This cap holds a swivelling hose and a turning guard on the neck of a pool cleaner, leaves both free, and must come off by hand but not by itself. Heights run from the journal's end: the guard's hub stops 0.5 mm below, with a 50.7 mm bore; the neck is 42 mm across up to 15, with two turns of right-hand thread to 43.7 mm at 4 mm pitch, whose middle starts at 5.4, and at its foot two rows of six teeth, 7° apart, centred a quarter turn to either side of the thread's start, 45.4 mm across the tips and 2.1 high; the hose's flange is 41.6 mm across, from 17 to 20, with a 33.8 mm shank above it, and the hose's cuff begins at 35. The hose pulls with 50 N while it turns, in chlorinated water, and 20,000 are needed each year.

Fifty newtons on the flange can drag the cap round with 50 x 0.3 x 19 = 290 N mm, so thread friction alone is not trusted. Two fingers in the wall, 12.5 mm long, 8 wide and 2 thick, each carry one tooth that clicks into the neck's rows. It overlaps them by 0.45 mm, which takes about 5 N a finger. Undoing the cap then needs about 400 N mm, easy for a hand on its twelve grips.

PP is chosen because each click strains the fingers by about 0.9 %. It also lets the injection moulding strip off its core, since the thread has 45° flanks and is only 0.85 mm deep.

A 68 mm brim keeps the hub on its journal. The inner step leaves the flange 0.4 mm of play, and a sleeve guides the shank up to 34 mm, 1 mm short of the cuff.

The model, in build123d:

```python
"""Retainer. Screws down on the journal's end, z = 0, and leaves both the hose neck and the deflector free. Two fingers in its wall, each with one tooth, click into the detents."""

import math
from build123d import *

WALL = 3
JOURNAL_Z = 68
NECK_R = 21
NECK_Z = 83
THREAD_PITCH, THREAD_DEPTH, THREAD_TURNS, THREAD_Z, THREAD_CREST = 4, 0.85, 2, 73.4, 0.6
DETENT_R = 22.7
DETENT_W = 0.4
DETENT_H = 1.4
DETENT_LEAD = 0.7
FINGER_L, FINGER_W, FINGER_T, FINGER_SLOT = 12.5, 8, 2, 1.2  # spring over them
WASHER_T = 2
SWIVEL_R = 16.9
NUT_R, NUT_BRIM_R, NUT_BRIM_T, NUT_SLEEVE_R, NUT_TOP_Z, NUT_GRIPS = 26, 34, 2.4, 20, 102, 12
NUT_BORE_R = NECK_R + THREAD_DEPTH + 0.2
NUT_MOUTH_R = NUT_BORE_R + 0.2
SWIVEL_Z = NECK_Z + WASHER_T


def turned(points):
    """A solid of revolution about z, from its half section (radius, height)."""
    with BuildPart(mode=Mode.PRIVATE) as solid:
        with BuildSketch(Plane.XZ):
            with BuildLine():
                Polyline(*points, close=True)
            make_face()
        revolve(axis=Axis.Z)
    return solid.part


def block(*rows):
    """A drafted block through rectangles (z, x0, x1, y0, y1)."""
    return Solid.make_loft([Wire.make_polygon([(x0, y0, z), (x1, y0, z), (x1, y1, z), (x0, y1, z)]) for z, x0, x1, y0, y1 in rows], ruled=True)


def thread(root_r, crest_r, z):
    """A right-hand thread with 45 degree flanks, in half turns, whose middle starts on +x at height z."""
    sunk = root_r - math.copysign(0.35, crest_r - root_r)
    crest, root = THREAD_CREST / 2, THREAD_CREST / 2 + abs(crest_r - sunk)
    section = Face(Wire.make_polygon([(r, 0, z + h) for r, h in ((sunk, -root), (crest_r + 0.02, -crest), (crest_r - 0.02, crest), (sunk, root))]))
    half_turn = Solid.sweep(section, Edge.make_helix(THREAD_PITCH, THREAD_PITCH / 2, root_r, center=(0, 0, z)), is_frenet=True)
    return [Pos(0, 0, k * THREAD_PITCH / 2) * Rot(0, 0, 180 * k) * half_turn for k in range(2 * THREAD_TURNS)]


def finger_channels():
    """The room behind each of the retainer's fingers, into which it springs."""
    half, back = FINGER_W / 2 + FINGER_SLOT, NUT_MOUTH_R + FINGER_T
    return PolarLocations(0, 2) * block((0, -half, half, back, back + 2), (NUT_TOP_Z - JOURNAL_Z, -half - 0.3, half + 0.3, back - 0.35, back + 2.35))


step, top = SWIVEL_Z + WALL + 0.4 - JOURNAL_Z, NUT_TOP_Z - JOURNAL_Z
clear_r, clear_h, half = DETENT_R + 0.3, DETENT_H + DETENT_LEAD, FINGER_W / 2
with BuildPart(mode=Mode.PRIVATE) as ridges:
    for ridge in thread(NUT_BORE_R, NUT_BORE_R - THREAD_DEPTH, THREAD_Z - JOURNAL_Z - THREAD_CREST - THREAD_DEPTH + 0.17):
        add(ridge)
    Box(FINGER_W + 2 * FINGER_SLOT, 2 * NUT_R, 2 * FINGER_L, mode=Mode.SUBTRACT)
with BuildPart() as nut:
    add(turned([(clear_r + 0.1, 0), (NUT_BRIM_R, 0), (NUT_BRIM_R - 0.1, NUT_BRIM_T), (NUT_R + 0.15, NUT_BRIM_T), (NUT_R - 0.2, step + 0.8), (NUT_R - 2, step + 2.6), (NUT_SLEEVE_R + 0.25, step + 2.8),
                (NUT_SLEEVE_R, top - 0.8), (NUT_SLEEVE_R - 0.8, top), (SWIVEL_R + 0.05, top), (SWIVEL_R + 0.3, step + 0.6), (SWIVEL_R + 0.9, step), (NUT_BORE_R - 0.15, step),
                (NUT_MOUTH_R, clear_h), (clear_r, clear_h - 0.3)]).rotate(Axis.Z, 45))
    grip = Solid.make_loft([Wire.make_polygon([(NUT_R - 1, -t, z), (r, -t, z), (r, t, z), (NUT_R - 1, t, z)]) for z, r, t in ((2, NUT_BRIM_R - 0.6, 1.1), (step, NUT_R + 0.8, 0.8))], ruled=True)
    with PolarLocations(0, NUT_GRIPS, 180 / NUT_GRIPS):
        add(grip)
    add(finger_channels(), mode=Mode.SUBTRACT)
    with BuildSketch():
        with PolarLocations(0, 2):
            Polygon((DETENT_W / 2, NUT_MOUTH_R), (DETENT_W / 2 + 1, NUT_MOUTH_R + 1), (-DETENT_W / 2 - 1, NUT_MOUTH_R + 1), (-DETENT_W / 2, NUT_MOUTH_R), align=None)
    extrude(amount=clear_h + 0.2)
    slot = block(*[(z, half + d, half + FINGER_SLOT + 0.05 - d, NECK_R - 1, NUT_R - 1) for z, d in ((0, 0), (FINGER_L, 0.11))])
    with PolarLocations(0, 2):
        add([slot, slot.mirror(Plane.YZ), block(*[(z, -half - 0.5, half + 0.5, NECK_R, NUT_R - 1) for z in (0, 0.3)])], mode=Mode.SUBTRACT)
    add(ridges.part)

result = nut.part
```
